Users raise and lower a microscope's condenser with this knob, on the left of the bracket under the stage.

It drives a steel shaft 5.9 mm thick, which stands 17.9 mm out of the bracket. The shaft has a flat 2.25 mm from its axis along its length and an M3 thread in its end. Between bracket and knob lies a spring washer, 6.4 x 12 mm and about 0.5 mm high as fitted. The knob must keep it pressed with 40 N, because its friction holds the condenser up.

With the stage at its lowest, the edge of the column's side wall comes to 12.5 mm from the shaft's axis. That wall lies 10 to 14 mm out from the bracket, and the knob must still be reachable beyond it.

Students may force it with 0.1 N m against the stops. It is wiped with 70% ethanol, at 5 to 40 °C. The yearly number is 3,000.

The column sets the size. At 24 mm across, narrowing to 23, the knob passes inside the 12.5 mm that the wall leaves. At 20 mm long, it stands out about 7 mm beyond the wall when the stage is down.

It is moulded in ABS as a hollow shell with a central hub and walls of about 2.4 mm. Twenty flutes run out at the closed end, along the mould's pull.

The hub's bore slides on with play, so the ABS around it is not constantly stretched when it meets ethanol. The bore is drafted for its core, and only its last 3 mm fit the shaft closely. There the flat sees up to 3 x 100 / (3 x 1.9²) = 28 MPa at 0.1 N m, until the rest beds in.

An M3 screw through the 2.5 mm end wall holds the knob against the washer. The bore is 17.5 mm deep, so the wall meets the shaft's end before the screw can crush the washer.

CAD program (OpenSCAD, mm):

```openscad
// Condenser knob.

$fn = 96;
eps = 0.01;

KNOB_WALL = 2.2;

// Outside, from the rim up
d0 = 24;
d1 = 23;
high = 20;
rounding = 0.8;
top = 2.5;
hole = 3.4;

// Hub: outside, bore, flat, from, to
across = 10;
bore = 6;
flat = 2.3;
z0 = 0;
z1 = 17.5;

// Flutes: count, width, from, to
count = 20;
width = 2.2;
f0 = 2;
f1 = 20;
depth = 0.5;

room = high - top;

function d_at(z) = d0 + (d1 - d0) * z / high;

// The outside, with its top edge rounded
module outside() {
    slope = (d0 - d1) / 2 / high;
    lean = atan(slope);
    cz = high - rounding;
    cx = d_at(cz) / 2 - rounding / cos(lean);
    steps = 24;
    rotate_extrude()
        polygon([
            [0, 0],
            [d0 / 2, 0],
            for (i = [0:steps])
                let (a = lean + (90 - lean) * i / steps)
                [cx + rounding * cos(a), cz + rounding * sin(a)],
            [0, high]
        ]);
}

// Grip flutes along the cone, between the axes
module flutes() {
    end = f1 + 1;
    dx = (d_at(end) - d_at(f0)) / 2;
    dz = end - f0;
    for (k = [0:count - 1])
        rotate([0, 0, (k + 0.5) * 360 / count])
            translate([d_at(f0) / 2 + width / 2 - depth, 0, f0])
                rotate([0, atan2(dx, dz), 0])
                    cylinder(d = width, h = norm([dx, dz]));
}

module cavity() {
    translate([0, 0, -eps])
        cylinder(
            d1 = min(d_at(f0) + 0.04 * f0, d0) - 2 * KNOB_WALL - 0.4,
            d2 = d_at(room) - 2 * KNOB_WALL - 0.4,
            h = room + eps
        );
}

// The seat for a shaft's end with one flat, toward +x; drafted up to its last 3 mm
module flatted(d, flat, z0, z1) {
    grip = z1 - 3;
    wider = 0.01 * (grip - z0);
    difference() {
        rotate_extrude()
            polygon([
                [0, z0 - eps],
                [d / 2 + wider, z0 - eps],
                [d / 2 + wider, z0],
                [d / 2, grip],
                [d / 2, z1],
                [0, z1]
            ]);
        rotate([90, 0, 0])
            linear_extrude(2 * d, center = true)
                polygon([
                    [flat + wider, z0 - 2 * eps],
                    [d, z0 - 2 * eps],
                    [d, z1 + eps],
                    [flat, z1 + eps],
                    [flat, grip],
                    [flat + wider, z0]
                ]);
    }
}

difference() {
    union() {
        difference() {
            outside();
            flutes();
            cavity();
        }
        // Hub, run slightly into the top
        translate([0, 0, z0])
            cylinder(d1 = across, d2 = across + 0.04 * (room - z0), h = room - z0 + eps);
    }
    flatted(bore, flat, z0, z1);
    translate([0, 0, z0 - eps])
        cylinder(d = hole, h = high - z0 + 2 * eps);
}
```
